Needed: a spring that presses a pipe wrench's sliding shank inward, toward the mouth, so that the jaw bites again after each back stroke. 50,000 a year.

Datum: heights from the shank's outer edge, centred; x along the shank toward the grip; mm.

- The edge is threaded, with 3.6 wide grooves at 5 pitch, and slides beneath the spring.
- The shank rocks 2.5° outward and 3° inward about x = 9.8, 11.5 below its edge.
- Channel roof: height 2.6, width 13.4, corner radius 2.
- Recesses 8 wide bound the roof at x = −39.9 and −2.1. The wall between them narrows to 35.7 at height 6.9.
- A nut turns behind x = 1.1.
- Total force with the shank centred: 15 to 30 N.
- It must stay in place when the shank is taken out, and work in wet grit.

Between shank and roof there are only 2.6 mm, too little for a coil, so I use a bowed strip of spring steel, 0.4 mm thick. At full outward rock it still fits between the shank and the wall.

It touches the shank at two knees, at x = −29 and −8. The flat between them spans four thread pitches, so it cannot drop into a groove. Each knee should press with about 10 N, to be tested.

The model shows the spring free, as the die makes it. Made to its fitted shape, it would only touch the centred shank and press with 0 N. So the die bends it further, by 5.5° at the knee at x = −29 and by 4.5° at the one at x = −8. The free knees then stand about 0.9 and 0.6 mm lower, and pressing them back takes about 20 N in all.

The strip is 11 mm wide along the channel and narrows to 7 mm at its ends to enter the recesses. Both ends turn up and hook inward round the wall. The wall narrows away from the roof, so the hooks snap behind it and hold the spring without a fastener, even with the shank out. The rear hook stays ahead of the nut.

Blanking and bending in a progressive die suits this shape. Inside bend radii are 1.6 mm, four thicknesses. The strip is tumbled and oiled.

The model, in OpenSCAD:

```openscad
// Leaf spring, free, as it is made: its knees are bent further than when fitted.

$fn = 96;

CHANNEL_FROM = -52;
LEAF_T = 0.4;
LEAF_W = 11;
LEAF_BEND_R = 1.6;
TAB_W = 7;
KNEES = [[-29, LEAF_T / 2], [-8, LEAF_T / 2]];
LEAF_LINE = [[-39.1, 6.9], [-41.5, 5.6], [-41.5, 2.7], each KNEES, [-0.7, 2.9], [-0.7, 5.6], [-2.9, 6.9]]; // as fitted with the shank centred: clips round the outer wall
LEAF_FREE = [5.5, 4.5]; // degrees by which the knees are bent further when free: about 10 N at each
LEAF_WIDE = [-37.5, -4];

// The points turned about a knee, by an angle in degrees.
function turned(points, knee, angle) = [
    for (p = points)
        let (d = p - knee)
        knee + [d.x * cos(angle) - d.y * sin(angle), d.x * sin(angle) + d.y * cos(angle)]
];

// Corners of the line parallel to points, distance to its left.
function beside(points, distance) =
    let (
        last = len(points) - 1,
        normals = [
            for (i = [0 : last - 1])
                let (d = (points[i + 1] - points[i]) / norm(points[i + 1] - points[i]))
                [-d.y, d.x]
        ]
    )
    [
        for (i = [0 : last])
            let (n1 = normals[max(i - 1, 0)], n2 = normals[min(i, last - 1)])
            points[i] + (n1 + n2) * (distance / (1 + n1 * n2))
    ];

// Direction from a to b, in degrees.
function heading(a, b) = atan2(b.y - a.y, b.x - a.x);

// The line beside points, with its corners rounded about the centres of the bends.
function rounded(points, distance) =
    let (
        last = len(points) - 1,
        to_centre = LEAF_T / 2 + LEAF_BEND_R,
        r = to_centre - distance,
        corners = beside(points, distance),
        centres = beside(points, to_centre)
    )
    [
        corners[0],
        for (i = [1 : last - 1])
            let (
                from = heading(points[i - 1], points[i]),
                turn = heading(points[i], points[i + 1]) - from,
                steps = ceil($fn * turn / 360)
            )
            for (k = [0 : steps])
                let (a = from + turn * k / steps)
                centres[i] + r * [sin(a), -cos(a)],
        corners[last]
    ];

// the flat between the knees is drawn where it lies when fitted, so the free ends stand higher
line = [
    each turned([for (i = [0 : 2]) LEAF_LINE[i]], KNEES[0], -LEAF_FREE[0]),
    each KNEES,
    each turned([for (i = [5 : 7]) LEAF_LINE[i]], KNEES[1], LEAF_FREE[1])
];

// every bend turns left, so the left side is the inside of the bends
inner = rounded(line, LEAF_T / 2);
outer = rounded(line, -LEAF_T / 2);

module profile() {
    polygon([each outer, for (i = [len(inner) - 1 : -1 : 0]) inner[i]]);
}

module outline() {
    rotate([90, 0, 0])
        linear_extrude(4 * LEAF_W, center = true) {
            square([2 * abs(CHANNEL_FROM), TAB_W], center = true);
            translate([(LEAF_WIDE[0] + LEAF_WIDE[1]) / 2, 0])
                square([LEAF_WIDE[1] - LEAF_WIDE[0], LEAF_W], center = true);
        }
}

module leaf() {
    intersection() {
        linear_extrude(LEAF_W, center = true)
            profile();
        outline();
    }
}

leaf();
```
